- Joins the two halves of a kiosk's roof from below, so that their edges stay level and rain that passes the seam's rubber is stopped.
- Datum: the middle of the seam, on the roof's underside.
- Both roof halves are 2 mm aluminium 5052. The seam between them is 1.5 wide.
- Flat underside across the roof: ±646, then the folded walls begin.
- A roof rib begins 43 in front of the seam, and a foam baffle 41 behind it.
- The frame's top is 8 below the roof.
- Each side needs a sealing band 14 wide, and no hole may pierce the roof.
- Sun, frost and hand pressure when the roof is washed.
- Quantity: 40 a year.

No holes are allowed, so the strap is bonded, and its width follows from the bond. At 60 wide it laps each roof half by 29, which takes a 14 mm sealing tape with room on both sides of it. It still stays 13 from the rib and 11 from the baffle.

It is 1,290 long, which ends 1 short of the folds at each side, so it lies flat. With 2 mm of sheet and 1 mm of tape, 5 remain above the frame.

The tapes run along the seam only. Alone they would leave the 1 mm gap between them open at both ends of the strap, and rain that passes the rubber would run out there, inside the roof. So silicone sealant closes each end from tape to tape, in two beads 2 mm high, since the first roof half covers its side of the gap as soon as the strap is bonded to it. One bead is laid before that, from the first tape to the seam; the other just before the second roof half is laid on, from the first bead to the second tape. Each roof half squeezes its bead to the tape's 1 mm.

The alloy is the roof's own, 5052. Both then grow equally in the sun, and the tape is not sheared. A laser cuts it as a plain strip, with 3 mm corner radii.

CAD program (CadQuery, mm):

```python
"""Seam strap. Laps the roof's seam from below, with a sealing tape to each roof half, and silicone sealant from tape to tape at both ends.
Drawn upside down: z = 0 is its upper face, 1 (the tape) below the roof's underside, and z points down."""

import cadquery as cq

CAP_SHEET = 2
SEAM_STRAP = (1290, 60)

long, wide = SEAM_STRAP

result = (
    cq.Workplane("XY")
    .rect(long, wide)
    .extrude(CAP_SHEET)
    .edges("|Z")
    .fillet(3)
)
```
